Over the hub of a portable machine's wheel goes a cover that hides the axle's end and its retaining ring from dirt and from carpets and door frames. Taking the wheel's flat outer land as datum, which runs from 88.4 to 100 mm radius, the 16 mm axle reaches up to 12 mm out when all play is taken up, and a 4 mm disc lies inside with its far face 23.5 mm in. Five slots through that disc, 20 mm long and 3.4 wide, are centred on 85.6 mm radius and evenly spaced. The cover takes only knocks, has to go on without tools after the wheel is mounted, and is needed 6,000 times a year.

Fitting without tools points to snap hooks, and polypropylene bends for them without cracking. The cover is injection moulded with a 2.5 mm wall.

It is a dome of 91 mm radius whose rim rests on the wheel's land. The dome rises 17 mm, with a raised shield 3.5 mm higher, so it clears the axle's end, and its curve lets door frames slide off.

Five hooks pass through the slots. Each is 18 mm wide and about 2 mm thick, and catches 0.7 mm behind the disc with 0.4 mm of play. Their free length is about 26 mm, so snapping in strains them by 1.5 × 2.1 × 0.7 / 26² = 0.3%, which polypropylene bears easily.

Above each catch the dome has a window. The mould's steel reaches through it to form the catch, so the tool needs no slides.

The part in FreeCAD (millimetres):

```python
"""Hub cover."""

import math

import FreeCAD as App
import Part
from FreeCAD import Vector

CAP_R = 91
CAP_Z = 21.5
HOOK_START = 23

UP = Vector(0, 0, 1)


def round_about(tool):
    return Part.makeCompound(
        [tool.rotated(Vector(0, 0, 0), UP, HOOK_START + 72 * i) for i in range(5)]
    )


def tapered(levels):
    """A block through levels of (z, inner x, outer x, width)."""
    sections = [
        Part.makePolygon([
            Vector(inner, -width / 2, z),
            Vector(outer, -width / 2, z),
            Vector(outer, width / 2, z),
            Vector(inner, width / 2, z),
            Vector(inner, -width / 2, z),
        ])
        for z, inner, outer, width in levels
    ]
    return Part.makeLoft(sections, True, True)


CATCH_Z = -CAP_Z - 2.4


def hook_windows():
    return round_about(tapered([(CATCH_Z, 79, 84, 20), (14, 76, 84.7, 24)]))


def dome(wall, lift=0):
    rim = lambda z: Vector(CAP_R - wall - 0.04 * z, 0, z)
    top = Vector(0, 0, 17 + lift - wall)
    edge = rim(3 + lift - wall * 0.7)
    half = (edge - top) * 0.5
    sagitta = 303 - math.sqrt(303**2 - half.Length**2)
    middle = top + half + Vector(-half.z, 0, half.x) * (sagitta / half.Length)
    arc = Part.Arc(top, middle, edge).toShape()
    sides = Part.makePolygon([edge, rim(-wall), Vector(0, 0, -wall), top])
    profile = Part.Face(Part.Wire([arc] + sides.Edges))
    return profile.revolve(Vector(0, 0, 0), UP, 360)


def shield(corners, radius, offset, height, taper):
    """A tapered block on a convex, counterclockwise outline with rounded corners."""
    count = len(corners)
    ways = [(corners[(i + 1) % count] - corners[i]).normalize() for i in range(count)]
    # centres of the corner arcs
    centres = [
        corners[i] + (ways[i] - ways[i - 1]) * (radius / ways[i - 1].cross(ways[i]).z)
        for i in range(count)
    ]
    rise = UP * height
    foot = radius + offset
    head = foot - height * math.tan(math.radians(taper))

    core = Part.Face(Part.makePolygon(centres + [centres[0]])).extrude(rise)
    borders = []
    for i in range(count):
        centre = centres[i]
        outward = ways[i - 1].cross(UP)
        profile = Part.Face(Part.makePolygon([
            centre,
            centre + outward * foot,
            centre + outward * head + rise,
            centre + rise,
            centre,
        ]))
        turn = math.degrees(ways[i - 1].getAngle(ways[i]))
        borders.append(profile.extrude(centres[i - 1] - centre))
        borders.append(profile.revolve(centre, UP, turn))
    return core.multiFuse(borders).removeSplitter()


def hub_form(wall=0):
    """A dome with a raised shield that runs out at its rim."""
    points = [(44, 54), (-48, -24), (0, -116), (116, -116), (116, -20)]
    corners = [Vector(x, y, 0) for x, y in points]
    return (
        shield(corners, 18, 6 - 1.1 * wall, 21, 25)
        .common(dome(wall, 3.5))
        .fuse(dome(wall))
        .removeSplitter()
    )


# snap hooks
hooks = round_about(
    tapered([(CATCH_Z - 5, 84.8, 85.9, 18), (CATCH_Z - 0.8, 83.2, 86, 18.1), (CATCH_Z, 83.2, 86.02, 18.12), (12, 83.2, 86.9, 19)])
)
hooks = (
    hub_form()
    .fuse(Part.makeCylinder(CAP_R - 1, 41, Vector(0, 0, -40)))
    .common(hooks)
)

result = hub_form().cut(hub_form(2.5)).fuse(hooks).cut(hook_windows())
Part.show(result)
```
